A short hybrid stepper needs its shaft. Positions run from the rear face of the rear bearing.
- Two ball bearings, 5 mm bore, inner rings 8.5 mm outside: from 0 to 5 mm and from 14.5 to 19.5 mm. Each needs a stop on its inner side.
- Two toothed steel cores, each 3.5 mm long with a 1 mm axially magnetised disc between them, from 5.75 to 13.75 mm. Their bores are 6.96 mm with one flat 2.98 mm off axis, which sets their angle. They must not slip or move toward the rear.
- A drive hub, 4.00 mm bore and 6.6 mm long, seats at 22.4 mm. Two opposite M3 set screws hold it 2.4 mm further on.
- Other parts pass at 29.6 mm.
- The air gap round the cores is 0.05 mm; torque is 0.175 N m. 3,000 a year.

The magnet drives its flux from one core to the other across the air gap. A shaft of magnetic steel would short it, so I use stainless 303.

The diameters step down toward both ends. An 8.5 mm collar stops the cores on one side and the rear bearing on the other. The cores are pressed on a knurled 7 mm seat with a flat 3 mm off axis, 0.04 mm over their bore. That seat's end, at 14.5 mm, stops the front bearing. The journals are ground to 5.005 mm for a light press, which keeps the rotor centred in its small gap.

At 22.4 mm the shaft drops to 3.99 mm, and this shoulder seats the hub. Two flats 3.2 mm apart take the set screws. Even a plain 3.2 mm shaft would see only 16 × 0.175 / (π × 0.0032³) = 27 MPa. The end stops 0.3 mm inside the hub.

CAD program (FreeCAD, mm):

```python
"""Motor shaft. The cores are pressed over the knurled seat up to the collar; bearings and hub each have a shoulder; the set screws bear on the two flats."""

import FreeCAD as App
import Part
from FreeCAD import Vector

REAR_CAP_H, FRONT_CAP_H = 8, 6.5
LEAD_IN = 0.3
HUB_L = 6.6
HUB_CLEAR = 0.4
MOTOR_BOSS_H = 2
SHEET, STATOR_SHEETS, CORE_SHEETS = 0.5, 15, 7
MAGNET_T = 1
SHAFT_D = 5
COLLAR_D = 8.5
CORE_SEAT_D = 7
CORE_FLAT = 3
HUB_BORE, SHAFT_FLATS, FLATS_L = 4, 3.2, 5.8
JOURNAL_GRIP, HUB_PLAY = 0.005, 0.01  # k5 under the bearings, a sliding fit under the hub
BEARING_H = 5
BEARING_OUT = 1  # from the stator's faces
STACK_H = STATOR_SHEETS * SHEET
Z_STACK = REAR_CAP_H
Z_FRONT_CAP = Z_STACK + STACK_H
Z_MOTOR_FACE = Z_FRONT_CAP + FRONT_CAP_H
Z_HUB = Z_MOTOR_FACE + MOTOR_BOSS_H + HUB_CLEAR
Z_SHAFT = Z_STACK - BEARING_OUT - BEARING_H
Z_BEARINGS = (Z_SHAFT, Z_FRONT_CAP + BEARING_OUT)
Z_MAGNET = Z_STACK + (STACK_H - MAGNET_T) / 2
Z_CORES = Z_MAGNET - CORE_SHEETS * SHEET
SHAFT_L = Z_HUB + HUB_L - LEAD_IN - Z_SHAFT
JOURNAL_D, JOURNAL_END, DRIVE_END_D = SHAFT_D + JOURNAL_GRIP, Z_HUB - Z_SHAFT, HUB_BORE - HUB_PLAY
CORE_SEAT_Z, CORE_SEAT_END = Z_CORES - Z_SHAFT, Z_BEARINGS[1] - Z_SHAFT


def rims(shape, *circles):
    """The round edges about the axis with these diameters and heights."""
    return [e for e in shape.Edges if isinstance(e.Curve, Part.Circle) for d, z in circles
            if abs(2 * e.Curve.Radius - d) < 1e-3 and (e.Curve.Center - Vector(0, 0, z)).Length < 1e-3]


shaft = Part.makeCylinder(DRIVE_END_D / 2, SHAFT_L)
shaft = shaft.multiFuse([
    Part.makeCylinder(JOURNAL_D / 2, JOURNAL_END),
    Part.makeCylinder(COLLAR_D / 2, CORE_SEAT_Z - BEARING_H, Vector(0, 0, BEARING_H)),
    Part.makeCylinder(CORE_SEAT_D / 2, CORE_SEAT_END - BEARING_H, Vector(0, 0, BEARING_H)),
]).removeSplitter()
shaft = shaft.makeChamfer(LEAD_IN, rims(shaft, (JOURNAL_D, 0), (DRIVE_END_D, SHAFT_L), (CORE_SEAT_D, CORE_SEAT_END)))
shaft = shaft.cut(Part.makeBox(CORE_SEAT_D, CORE_SEAT_D, SHAFT_L, Vector(-CORE_SEAT_D / 2, CORE_FLAT, CORE_SEAT_Z)))
for x in (SHAFT_FLATS / 2, -SHAFT_FLATS / 2 - SHAFT_D):
    shaft = shaft.cut(Part.makeBox(SHAFT_D, SHAFT_D, FLATS_L, Vector(x, -SHAFT_D / 2, SHAFT_L - FLATS_L)))

result = shaft.removeSplitter()
Part.show(result)
```
